This gear starts the fine-focus reduction of a school microscope. It also has to protect it: when the stage meets a stop, the gear must slip on its shaft.
- Shaft: stainless steel, 3 mm, plain.
- Along the shaft, from the face of a steel retaining clip at 0: the gear seats on the clip, and a coil spring 4.6 mm across presses on its other side with about 13 N, set for a seat at 3.0 mm.
- Mating wheel: nylon, 25 teeth, module 0.5, 20 degrees, profile shift -0.3 module, on an axis 9.0 mm away. It is 2.4 mm wide and floats between 0.2 and 3.0 mm.
- Slip torque: about 0.01 N m, repeatable over years.
- Finger speed, light grease.
- 20,000 a year.

The slip torque comes from two rubbing faces, so they must stay flat and hard. I use brass C360 rather than plastic, which would creep under a constant 13 N. It also cuts cleanly: turned and bored from bar, then hobbed and tumbled.

The centre distance leaves 11 teeth against 25. So few teeth are undercut at standard height, so I shift them out by 0.3 module, which matches the wheel's -0.3. The tips are shortened to 0.9 module. The gear is 6.7 mm over the tips, with 0.76 mm of brass between tooth root and bore.

A width of 3 mm puts the spring's seat where it is expected and covers the wheel wherever it floats. The 3.03 mm bore turns freely, so only the end faces grip: 13 N x 0.2 x 2 mm x two faces is about 10 N mm. Friction under grease varies, so that figure needs measuring.

The part in CadQuery (millimetres):

```python
"""Sun."""

from math import acos, cos, pi, sin, tan
import cadquery as cq

MODULE = 0.5
SHIFT = 0.3
SHORT_TIP = 0.9
SUN_TEETH = 11
SUN_W = 3
FINE_D = 3


def gear(teeth, shift=0, backlash=0.05, tip=1, root=1.25):
    """Involute outline, 20 degrees, with a tooth on +x."""
    pitch_r = MODULE * teeth / 2
    base_r, tip_r, root_r = pitch_r * cos(pi / 9), pitch_r + MODULE * (tip + shift), pitch_r - MODULE * (root - shift)
    mid_r = (base_r + tip_r) / 2

    def involute(r):
        a = acos(min(base_r / r, 1))
        return tan(a) - a

    def half(r):
        return (pi / 2 + 2 * shift * tan(pi / 9) - backlash / MODULE) / teeth + involute(pitch_r) - involute(r)

    def spot(r, k, side):
        angle = 2 * pi * k / teeth + side * half(r)
        return r * cos(angle), r * sin(angle)

    outline = cq.Workplane("XY").moveTo(*spot(root_r, 0, -1))
    for k in range(teeth):
        if k > 0:
            outline = outline.lineTo(*spot(root_r, k, -1))
        outline = (
            outline.lineTo(*spot(base_r, k, -1))
            .threePointArc(spot(mid_r, k, -1), spot(tip_r, k, -1))
            .lineTo(*spot(tip_r, k, 1))
            .threePointArc(spot(mid_r, k, 1), spot(base_r, k, 1))
            .lineTo(*spot(root_r, k, 1))
        )
    return outline.close()


SUN_BORE = FINE_D + 0.03

result = (
    gear(SUN_TEETH, SHIFT, tip=SHORT_TIP)
    .extrude(SUN_W)
    .faces(">Z")
    .workplane(origin=(0, 0, SUN_W))
    .hole(SUN_BORE)
)
```
